A motor's optical encoder needs a housing that keeps dust and stray light from its disc and holds its lamp.

Heights are from the metal platform it stands on, where a 25.8 mm pilot rises 2 mm on the axis. The glass disc, 50 mm across, turns from 14 to 15 mm. The circuit board, 72 mm across, lies at 18 mm on three 5 mm steel sleeves, clamped by screws, on a 63 mm circle at 30, 150 and 270 degrees. Two 3 mm dowels reach it on that circle at 210 and 330 degrees.

The lamp has a 9.5 mm lens, 5.5 long, a 10.5 mm foot and two legs below. It sits 21 mm out at 180 degrees, and its lens must end at 13 mm. Its wires go up 28 mm from the axis.

The place reaches 85 °C. 6,000 a year.

A cup under the board encloses the disc: the board is its lid. Glass-filled PBT keeps its shape at 85 °C, and a moulding gives cup, posts and lamp holder in one piece.

The cup is 72 mm across like the board and 18 mm high like the sleeves, with walls of about 2 mm and 1 degree of draft. A 26 mm hole centres it on the pilot. Three posts surround the sleeves with a little air, so the screws press on steel and the plastic cannot creep under them.

The lamp stands in a turret 9.5 mm high, hollow from below. The foot is glued under the turret's roof at 7.5 mm and the lens passes a 9.7 mm hole, which sets its top at 13 mm, 1 mm under the disc. Two 2 mm holes lead the wires up. The round under the roof is only 0.2 mm, so that the foot lies flat: toward the axis its edge comes within 0.32 mm of the wall, where a 0.6 mm round would hold it 0.06 mm low.

The dowel holes are 3.2 mm, so the dowels place the board and not the moulding.

CAD program (build123d, mm):

```python
"""Encoder base. A cup that keeps dust and light out, with three posts round the board's sleeves and a turret for the lamp."""

import math
from build123d import *

CORE_DRAFT = 2.5
FLOOR_R = 0.2  # clears the edge of the lamp's foot, 0.32 from the wall
HOLE_LEAD = 0.3
DOWEL_D = 3
ENCODER_D, ENCODER_H, ENCODER_WALL, ENCODER_PILOT_D, ENCODER_DRAFT, MOULD_PLAY = 72, 18, 2, 26, 1, 0.2
ENCODER_PCD = 63
POST_D = 8
POST_SLEEVE_D = 5
BOARD_DOWEL_ANGLES = (210, 330)
LAMP_R = 21
LAMP_Z = 7.5
LAMP_D = 9.5
LAMP_WIRE_R = 28
LAMP_WIRE_Y = 3
LAMP_WIRE_HOLE = 2
TURRET_R, TURRET_L, TURRET_W = 22.6, 18.6, 16
HANGING = (Align.CENTER, Align.CENTER, Align.MAX)


def slope(degrees):
    return math.tan(math.radians(degrees))


def polar(radius, degrees):
    return radius * math.cos(math.radians(degrees)), radius * math.sin(math.radians(degrees))


def pattern(pcd, count, first):
    return [polar(pcd / 2, first + 360 * k / count) for k in range(count)]


ENCODER_HOLES = pattern(ENCODER_PCD, 3, 30)
LAMP, LAMP_WIRES = (-LAMP_R, 0), [(-LAMP_WIRE_R, side * LAMP_WIRE_Y) for side in (-1, 1)]
BOARD_DOWELS = [polar(ENCODER_PCD / 2, angle) for angle in BOARD_DOWEL_ANGLES]


def profile(points, plane=Plane.XZ):
    """A closed sketch through points; a third number rounds that corner."""
    with BuildSketch(plane) as sketch:
        with BuildLine():
            Polyline(*[p[:2] for p in points], close=True)
        make_face()
        for u, v, radius in (p for p in points if len(p) == 3):
            fillet(sketch.vertices().sort_by_distance((u, v, 0))[0], radius)
    return sketch.sketch


def mouths(spots, mouth, floor, plane):
    return Locations(*[plane.location * Location((x, y, mouth), (180 * (floor > mouth), 0, 0)) for x, y in spots])


def drill(spots, d, mouth, floor, lead=0, plane=Plane.XY):
    """Plain holes from the height mouth to floor, with a countersunk lead-in."""
    with mouths(spots, mouth, floor, plane):
        Cylinder(d / 2, abs(floor - mouth), align=HANGING, mode=Mode.SUBTRACT)
        if lead:
            Cone(d / 2, d / 2 + lead, lead, align=HANGING, mode=Mode.SUBTRACT)


def core(spots, d, mouth, floor, draft=CORE_DRAFT, mode=Mode.SUBTRACT):
    """Tapered holes of a die or mould, d wide at the mouth; or bosses, d wide at the foot."""
    with mouths(spots, mouth, floor, Plane.XY):
        Cone(d / 2 - abs(floor - mouth) * slope(draft), d / 2, abs(floor - mouth), align=HANGING, mode=mode)


def round_floors(part, *heights):
    """Rounds the inside corners of the floors at these heights."""
    solid, corners = part.part, []
    for floor in (f for f in part.faces().filter_by(Plane.XY) if any(abs(f.center().Z - z) < 1e-3 for z in heights)):
        up = floor.normal_at()
        corners += [e for e in floor.edges() if any(solid.is_inside(e @ 0.5 + (up + (e % 0.5).cross(up) * side) / 10) for side in (1, -1))]
    fillet(corners, FLOOR_R)


r, lean = ENCODER_D / 2, ENCODER_H * slope(ENCODER_DRAFT)
with BuildPart() as part:
    revolve(profile([(ENCODER_PILOT_D / 2, 0), (r, 0), (r - lean, ENCODER_H), (r - ENCODER_WALL, ENCODER_H), (r - ENCODER_WALL - lean, ENCODER_WALL, 0.8),
                     (ENCODER_PILOT_D / 2, ENCODER_WALL)]), Axis.Z)
    core(ENCODER_HOLES, POST_D + 0.4, 0, ENCODER_H, ENCODER_DRAFT, Mode.ADD)
    core(ENCODER_HOLES, POST_SLEEVE_D + 0.6, 0, ENCODER_H, ENCODER_DRAFT * 0.6)
    for wall, height, mode in ((0, LAMP_Z + ENCODER_WALL, Mode.ADD), (ENCODER_WALL, LAMP_Z, Mode.SUBTRACT)):
        with BuildSketch():
            with Locations((-TURRET_R, 0)):
                RectangleRounded(TURRET_L - 2 * wall, TURRET_W - 2 * wall, 3 - wall)
        extrude(amount=height, taper=ENCODER_DRAFT, mode=mode)
    round_floors(part, LAMP_Z)
    drill(BOARD_DOWELS, DOWEL_D + MOULD_PLAY, 0, ENCODER_WALL + 0.5, HOLE_LEAD)
    drill([LAMP], LAMP_D + MOULD_PLAY, LAMP_Z, LAMP_Z + ENCODER_WALL)
    drill(LAMP_WIRES, LAMP_WIRE_HOLE, LAMP_Z, LAMP_Z + ENCODER_WALL)

result = part.part
```
